- Closes the space behind four live cable lugs at the top of a 400 V panel. With a removable shield in front, it leaves each cable its own hole.
- Datum: middle of the lug row (x), the carrier's centre line (y), the carrier's front face (depth).
- Carrier: 36 high, with M5 threads at x 0 and 94, y 0. Round insulators, 20 across at the foot, stand on it at x ±22.5 and ±67.5.
- Cores, up to 25 thick, run upward at those four x positions, at depth 42.5. They are laid in from the front.
- Lug bolts reach back to depth 7.5.
- Shield: sides at x -89 and 103, ending at depth 7. Its notched top return spans y 154 to 156.
- A signal tray's wall stands at x 105.
- A wall anchor, M10 or M12, must be reached by socket at x -60, y 135.
- One a panel, 600 a year.

The shield in front can't close round the cables alone, because they have to be laid in before it goes on. This screen supplies the rear half of each hole. It is 2 mm flame-retardant polycarbonate, cut on a steel-rule die and folded hot once. It insulates, so it may lie 5.5 mm behind the bolts' tips.

The top edge folds forward to depth 52.5, 10 mm past the cores' axes. Four notches 27 wide open to the front, so a 25 mm core drops in with 1 mm each side. The fold runs 1 mm below the shield's own notched return, and together they surround the core.

The sheet spans x -89 to 103, as wide as the shield. The shield's sides end 5 mm in front of it, too little for a finger.

Only two tabs, 16 and 18 wide, reach down onto the carrier. The first fits between two insulator feet with 4.5 mm each side; a full-width edge would hit them. A 26 mm hole lets a socket through to the wall anchor. Left open, it would let a 12 mm finger that gets behind the sheet pass through to the live lug at x -67.5. So a soft push-in plug for a 26 mm hole comes with each panel, and is pressed in from the front once the anchor is tight, before the cores are laid in. Its head is at most 30 across, which leaves 1 mm to the upright of the fold. It is EPDM rubber, because the plasticiser in soft PVC cracks polycarbonate.

The model, in OpenSCAD:

```openscad
// Load screen. A socket reaches the wall anchor through its hole.

$fn = 96;

HEIGHT = 1000;
ANCHOR_PITCH = [570, 900];
MAIN_PITCH = 45;
TOP_ROW = 815;
ISOLATOR_U = -225;
PHASES = ["N", "L1", "L2", "L3"];
MAIN_CORE = [42.5, 27];
GUARD_THICK = 2;
GUARD_CORNER = 3;
RETURN_LAP = 10;
GUARD_TOP = 967;
LOAD_SCREEN = [
    [-314, 834], [-233, 834], [-233, 802], [-217, 802], [-217, 834],
    [-140, 834], [-140, 802], [-122, 802],
    [-122, GUARD_TOP - 3], [-314, GUARD_TOP - 3]
];
LOAD_SCREEN_SCREWS = [[ISOLATOR_U, TOP_ROW], [-131, TOP_ROW]];
ANCHOR_ACCESS = 26;  // a plug shuts it once the anchor is tight
CLEARANCE = 6.6;

right = LOAD_SCREEN[8][0];
left = LOAD_SCREEN[9][0];
top = LOAD_SCREEN[8][1];
end_gap = 3.5;  // from each end of the return to the side of the sheet
fold = 2 * GUARD_THICK;
depth = MAIN_CORE[0] + RETURN_LAP - GUARD_THICK;
eps = 0.01;

function spaced(count, pitch, middle = 0) =
    [for (k = [0 : count - 1]) middle + (k - (count - 1) / 2) * pitch];

LOAD_PADS = spaced(len(PHASES), MAIN_PITCH, ISOLATOR_U);

// A polygon whose corners, inner and outer, are rounded by one radius.
module outline(points, radius) {
    offset(r = radius) offset(r = -2 * radius) offset(delta = radius)
        polygon(points);
}

// The section of the bent return; its x runs outward from the edge of the sheet.
module folded(thick, bend, lap = 0.5) {
    steps = 24;
    outer = bend + thick;
    polygon(concat(
        [[-lap, thick]],
        [for (i = [steps : -1 : 0]) let (a = 90 * i / steps)
            [outer * cos(a), outer * sin(a) - bend]],
        [[outer, -depth], [bend, -depth]],
        [for (i = [0 : steps]) let (a = 90 * i / steps)
            [bend * cos(a), bend * sin(a) - bend]],
        [[-lap, 0]]
    ));
}

// A clear sheet beside live copper, seen from behind.
module sheet() {
    linear_extrude(GUARD_THICK)
        difference() {
            mirror([1, 0]) outline(LOAD_SCREEN, GUARD_CORNER);
            for (p = LOAD_SCREEN_SCREWS)
                translate([-p[0], p[1]]) circle(d = CLEARANCE);
            translate([ANCHOR_PITCH[0] / 2, (HEIGHT + ANCHOR_PITCH[1]) / 2])
                circle(d = ANCHOR_ACCESS);
        }
}

// The return on the top edge comes forward round the cores.
module top_return() {
    difference() {
        translate([-right + end_gap, top, 0])
            rotate([90, 0, 90])
                linear_extrude(right - left - 2 * end_gap)
                    folded(GUARD_THICK, GUARD_THICK);
        for (u = LOAD_PADS)  // notches in the return
            translate([-u, top + fold + eps, -depth])
                rotate([90, 0, 0])
                    linear_extrude(fold + eps)
                        hull()
                            for (y = [-RETURN_LAP, RETURN_LAP])
                                translate([0, y]) circle(d = MAIN_CORE[1]);
    }
}

// The origin is the first screw, on the sheet's front face (the brief's depth 2).
// The part is seen from behind: x runs against the brief's, and z to the rear.
translate([LOAD_SCREEN_SCREWS[0][0], -LOAD_SCREEN_SCREWS[0][1], 0])
    union() {
        sheet();
        top_return();
    }
```
